At the foot and at the head of a cabinet's front sits a hollow box, 75 mm high, and this part is the skin round its front and sides. The box is closed by 1.5 mm plates at top and bottom, and a flange of the upper plate, also 1.5 mm thick, bears on the frame's front face and holds the box there. Measured from that face and the cabinet's middle, the outside has to line up with a door between the two boxes: sides 355 mm out and 75 mm long, then slanting corners to a flat front 130 mm forward that ends 266 mm either side. Shoes will hit the lower one, with perhaps 200 N, and 80 are needed a year.

The door's outline has four corners, so the skin is one strip of 1.5 mm DC01, 75 mm high and about 885 mm long, with four bends. Made in one piece it has no upright seams to weld and grind on the faces that people see.

Its ends stop 1.5 mm short of the frame. The upper plate's flange then seats first, and the skin's cut edges don't hold the box off or scratch the posts' paint.

The closing plates fit inside the strip, flush with its edges, and are welded there. They also stiffen it: the front is held along two lines 72 mm apart, and a kick of 200 N in the middle moves it about 0.017 x 200 x 72²/65,000 = 0.3 mm.

The bends have a 1.5 mm inside radius. There are no holes, since the box hangs by its upper plate. The strip is laser cut, and the box is powder coated after welding.

CAD program (build123d, mm):

```python
"""Fascia wrap."""

from functools import cache
from build123d import *

CLINCH_HOLE = 8.7  # for M6
WIDTH = 710
POST = 75
SIDE_Y = WIDTH / 2
SKIN = 1.5
FASCIA_SIDE, FASCIA_OUT, FASCIA_FLAT = 75, 130, 266
BAND_SCREW_Y = 120
BAND_SCREW_UP = 42
FRONT = (1, 0, 0)
UP = (0, 0, 1)
ADD, CUT = Mode.ADD, Mode.SUBTRACT
HERE = Location()
BOTH = (-1, 1)


def at(point, way=UP, x=None):
    """The place at a point whose z axis looks that way."""
    return Plane(origin=point, x_dir=x, z_dir=way).location


def outline(points, plane=Plane.XY):
    """A sketch through (u, v) corners; (u, v, r) is rounded, and (u, v, -c) chamfered."""
    with BuildSketch(plane) as sketch:
        Polygon(*[point[:2] for point in points], align=None)
        for u, v, *size in points:
            if size and size[0]:
                (fillet if size[0] > 0 else chamfer)(sketch.vertices().sort_by_distance((u, v, 0))[0], abs(size[0]))
    return sketch.sketch


def beside(line, gap, radius=0):
    """The line that runs gap to the left of a line whose bends have that radius."""
    ways = [(Vector(b) - Vector(a)).normalized() for a, b in zip(line, line[1:])]
    points = []
    for point, a, b in zip(line, ways[:1] + ways, ways + ways[-1:]):
        spot, bend = Vector(point) + Vector(UP).cross(a + b) * (gap / (1 + a.dot(b))), a.cross(b).Z
        points.append((spot.X, spot.Y, radius - gap * (1 if bend > 0 else -1) if radius and abs(bend) > 1e-6 else 0))
    return points


def folded(line, t, inside=None):
    """The section of sheet along its middle line; the inside radius is one thickness unless given."""
    radius = (inside or t) + t / 2
    return beside(line, -t / 2, radius) + beside(line, t / 2, radius)[::-1]


def prism(points, start, end, plane=Plane.XY, mode=ADD):
    extrude(outline(points, plane.offset(start)), amount=end - start, dir=plane.z_dir, mode=mode)


def rod(d, z0, z1, places=(HERE,), mode=ADD):
    with Locations(*places), Locations((0, 0, (z0 + z1) / 2)):
        Cylinder(d / 2, z1 - z0, mode=mode)


def bore(d, z0, z1, places=(HERE,)):
    rod(d, z0, z1, places, CUT)


BAND_SCREWS = [at((FASCIA_OUT, j * BAND_SCREW_Y, BAND_SCREW_UP), FRONT) for j in BOTH]


def fascia_line(back):
    """The middle of the sheet, seen from above."""
    side, out = SIDE_Y - SKIN / 2, FASCIA_OUT - SKIN / 2
    return [(back, -side), (FASCIA_SIDE, -side), (out, -FASCIA_FLAT), (out, FASCIA_FLAT), (FASCIA_SIDE, side), (back, side)]


@cache
def make_fascia_wrap(screwed=False):
    with BuildPart() as wrap:
        prism(folded(fascia_line(SKIN), SKIN), 0, POST)
        if screwed:
            bore(CLINCH_HOLE, -SKIN, 0, BAND_SCREWS)
    return wrap.part


result = make_fascia_wrap()
```
